A screen holder is screwed onto a 1/4-20 UNC stud, and this finger-turned disc clamps it from below. The datum is the shoulder at the stud's foot, 12.5 mm across. The stud rises 14.5 mm from it; its thread starts 2 mm up and the last 1.5 mm is a point. Holder sockets may be only 5 mm deep, while deeper ones should get about 6 mm of stud.

The disc carries a rubber pad, 28.6 mm across and 1.5 mm thick, which must stand proud and be held at its edge. Fingers apply up to 1 N m. At its lowest the disc rests on the shoulder. Supply 1,500 a year, for outdoor use.

No single height suits both sockets, so the disc works as a jam nut. Resting on the shoulder it leaves 6.3 mm of stud above the pad; 1.4 turns up, it leaves 4.5 mm, which clears the floor of a 5 mm socket by 0.5 mm.

A 2.5 mm deep counterbore, 7.2 mm across, clears the unthreaded foot of the stud and lets the disc sit down on the shoulder. Above it are 4.2 mm of thread, or 3.3 turns. A 14 mm hub adds 1.5 mm of height where the counterbore needs it, while the rim stays 6 mm thick.

The rim is 34 mm across for the fingers, with chamfered edges. A recess 29 mm across and 0.8 mm deep holds the pad's edge and leaves it 0.7 mm proud. The disc is turned from 6061-T6 and black anodised.

The model, in FreeCAD:

```python
"""Disc. A jam nut: on the stud's shoulder it leaves 6.3 mm of stud above the pad; from there it runs up against the holder, and 1.4 turns up it leaves the 4.5 mm of ISO 1222."""

import FreeCAD as App
import Part
from FreeCAD import Vector

UNC_D = 6.35
HUB_D = 14
HUB_H = 1.5
HUB_BORE_D = 7.2
HUB_BORE_DEPTH = 2.5
DISC_D, DISC_T, DISC_TOP_D, DISC_CHAMFER, RECESS_D, RECESS_DEPTH = 34, 6, 30, 1.5, 29, 0.8
DISC_H = HUB_H + DISC_T


def turned(corners):
    """A solid of revolution about Z from corners (radius, z)."""
    points = [Vector(x, 0, z) for x, z in corners]
    profile = Part.Face(Part.makePolygon(points + points[:1]))
    return profile.revolve(Vector(0, 0, 0), Vector(0, 0, 1), 360)


r, floor = DISC_D / 2, DISC_H - RECESS_DEPTH

result = turned([(UNC_D / 2, HUB_BORE_DEPTH), (HUB_BORE_D / 2, HUB_BORE_DEPTH), (HUB_BORE_D / 2, 0), (HUB_D / 2, 0), (HUB_D / 2, HUB_H),
                 (r - DISC_CHAMFER, HUB_H), (r, HUB_H + DISC_CHAMFER), (r, DISC_H - DISC_CHAMFER), (DISC_TOP_D / 2, DISC_H),
                 (RECESS_D / 2, DISC_H), (RECESS_D / 2, floor), (UNC_D / 2, floor)])
Part.show(result)
```
